A metal box full of sensitive radio receivers is cooled by a fan in its wall. The fan's opening must let air through but keep radio noise in.

- The mesh lies between the box wall and the fan. Datum: the fan's axis.
- Wall opening: 38 mm round.
- Fan: 50 × 50 mm, with four 3.4 mm holes on a 40 mm square, shared with the wall.
- No opening wider than 3 mm.
- At least 35% of the 38 mm circle open to air.
- It must touch the wall all round the opening.
- Outdoor air with some dust; the only load is the clamping of the fan.
- 10 a year.

Woven mesh frays at a cut edge and makes uncertain contact, so I cut the holes into a flat copper sheet. It is 0.5 mm thick, and the fan's own screws clamp it against the wall.

The holes are 2.6 mm, below the 3 mm limit, and stand 3.6 mm apart in a triangular pattern. That leaves 1 mm of copper between neighbours. Only whole holes inside the 38 mm circle are kept: 85 of them, with 451 mm² of opening out of 1,134 mm², or 40%.

Outside the circle the sheet stays solid out to a 50 mm square, the same outline as the fan. This gives a continuous copper border at least 6 mm wide, apart from the four 3.4 mm screw holes, to press against the wall, where the anodising must be removed for contact. In damp outdoor air, bare copper would eat into the bared aluminium and spoil the contact, so the mesh is tin-plated all over after cutting. The tin is 8 µm thick, which narrows the holes by less than 0.02 mm and leaves 446 mm², or 39% of the circle, open. I ask the box's designer to bare the wall only under the mesh's 50 mm square, and to give it a conductive conversion coat there. A laser makes the mesh's whole shape in one flat cut, with no tool to pay for.

The model, in CadQuery:

```python
"""Fan mesh."""

import math
import cadquery as cq

M3_CLEAR = 3.4
FAN_W = 50
FAN_PITCH = 40
FAN_HOLE_D = 38
MESH_T, MESH_HOLE_D, MESH_PITCH = 0.5, 2.6, 3.6  # as cut, before 0.008 mm of tin all over

reach = int(FAN_HOLE_D / MESH_PITCH)
grid = [(MESH_PITCH * (i + j % 2 / 2), MESH_PITCH * j * math.sqrt(3) / 2) for j in range(-reach, reach + 1) for i in range(-reach, reach + 1)]

result = (
    cq.Workplane("XY")
    .rect(FAN_W, FAN_W)
    .extrude(MESH_T)
    .edges("|Z")
    .fillet(3)
    .cut(
        cq.Workplane("XY")
        .rarray(FAN_PITCH, FAN_PITCH, 2, 2)
        .circle(M3_CLEAR / 2)
        .extrude(MESH_T)
    )
    .cut(
        cq.Workplane("XY")
        .pushPoints([p for p in grid if math.hypot(*p) < (FAN_HOLE_D - MESH_HOLE_D) / 2])
        .circle(MESH_HOLE_D / 2)
        .extrude(MESH_T)
    )
)
```
